Design the moving plate of a spring-applied holding brake. Six springs of 35 N on radius 30.3 push it forward against a friction lining, 44 to 55 across; a magnet with ring-shaped poles, 22.8 to 36 and 53 to 68.4 across, pulls it back 0.2 mm onto the outer one. The outer pole's face lies 5.0 behind the lining when the brake is applied; the inner one's lies 0.1 deeper and is never touched, so that the plate drops as soon as the coil is off. Three fixed round spacers, 6 mm across on radius 31 at 65, 185 and 305 degrees, run through its plane and take its share of the braking torque, 1.6 N m; they may allow 0.25 degrees of play at most. A 21.8 mm shaft turns through the middle, and the housing is 69.8 across inside. The air is dry but dusty from the lining. Yearly need: 20,000.

It has to carry flux, stay flat and slide on the spacers. Mild steel S235 does the first cheaply, and a flat plate with a bore can be blanked in one stroke.

The 5.0 space less the 0.2 stroke leaves 4.8 of thickness: 5 mm sheet ground 0.1 on each face, which also makes both faces flat. At the inner pole's rim the flux passes 2π x 18 x 4.8 = 543 mm² of steel, near the pole's own 610, so the plate is no narrow neck.

The outside is 68, which ends 0.2 inside the outer pole's rim, and the bore 22.8 clears the shaft by 0.5. Three open notches fit round the spacers. They are broached to 6.1, since 0.1 / 31 rad gives 0.2 degrees of play. Each spacer takes 1600 / 31 / 3 = 17 N, so the notch flanks need no hardening. Their mouths are rounded 1 mm, and zinc keeps off rust.

CAD program (CadQuery, mm):

```python
"""Armature."""

from math import hypot
import cadquery as cq

BRAKE_D = 68
BRAKE_BORE = 22.8
LEAD_SLOT_ANGLE = 80
ARMATURE_SHEET = 5
FACE_GRIND = 0.1
ARMATURE_T = ARMATURE_SHEET - 2 * FACE_GRIND
SPACER_R = 31
SPACER_D = 6
GUIDE_PLAY = 0.1
SPACER_ANGLES = [LEAD_SLOT_ANGLE - 15 + 120 * k for k in range(3)]

slot_w = SPACER_D + GUIDE_PLAY
slots = (
    cq.Workplane("XY")
    .polarArray(SPACER_R + 4, SPACER_ANGLES[0], 360, 3)
    .slot2D(8 + slot_w, slot_w)
    .extrude(ARMATURE_T)
)


def at_slot_mouth(edge):
    c = edge.Center()
    return hypot(c.x, c.y) > BRAKE_D / 2 - 0.1 and c.x < BRAKE_D / 2 - 0.1


armature = (
    cq.Workplane("XY")
    .circle(BRAKE_D / 2)
    .extrude(ARMATURE_T)
    .cut(slots)
    .edges("|Z")
    .filter(at_slot_mouth)
    .fillet(1)
    .cut(cq.Workplane("XY").circle(BRAKE_BORE / 2).extrude(ARMATURE_T))
)

result = armature
```
